Needed: a plate that carries a turning kebab stack.

- Load: 90 kg of meat, spread over the plate.
- It rests loose on a disc 110 mm across. Datum: the disc's top, on the turning axis.
- A 12 mm square bar rises from the disc's middle and must turn the plate.
- The plate goes on and comes off sideways, with the bar in place.
- A cutting arm passes 9 mm above the disc's top. The heater's hooks come as close as 165 mm to the axis.
- Direct food contact, hot fat, and daily scrubbing.
- 200 a year.

The low arm rules out a rim or ribs on top, and the load needs none below: the plate is flat and thin. At 4 mm it leaves 5 mm under the arm. At 320 mm across it stays 5 mm inside the hooks.

The plate overhangs the disc by 105 mm all round. With 900 N spread evenly, the bending moment at the disc's edge is about 140 N mm per mm, so the stress is 6 × 140 / 4² = 53 MPa. Stainless 304 carries that easily and suits food.

A slot from the middle to the rim lets the plate slide onto the bar. It is 12.6 mm wide at the bar, so the flats drive the plate with 0.6 mm of play. Towards the rim it widens to 22 mm, then flares to about 40 mm, which makes it easy to find the bar. Opposite the slot is a 7 mm hole. Everything is one laser cut, without bends.

The part in CadQuery (millimetres):

```python
"""Meat plate."""

import cadquery as cq

PLATE_D = 320
PLATE_T = 4
BAR = 12

half, rim = BAR / 2 + 0.3, PLATE_D / 2
plate = (
    cq.Workplane("XY")
    .circle(rim)
    .extrude(PLATE_T)
    .polyline([
        (-half, -half), (half, -half), (half, 20), (11, rim - 12),
        (20, rim + 1), (-20, rim + 1), (-11, rim - 12), (-half, 20),
    ])
    .close()
    .cutBlind(PLATE_T)
    .pushPoints([(0, 14 - rim)])
    .circle(7 / 2)
    .cutBlind(PLATE_T)
)

result = plate
```
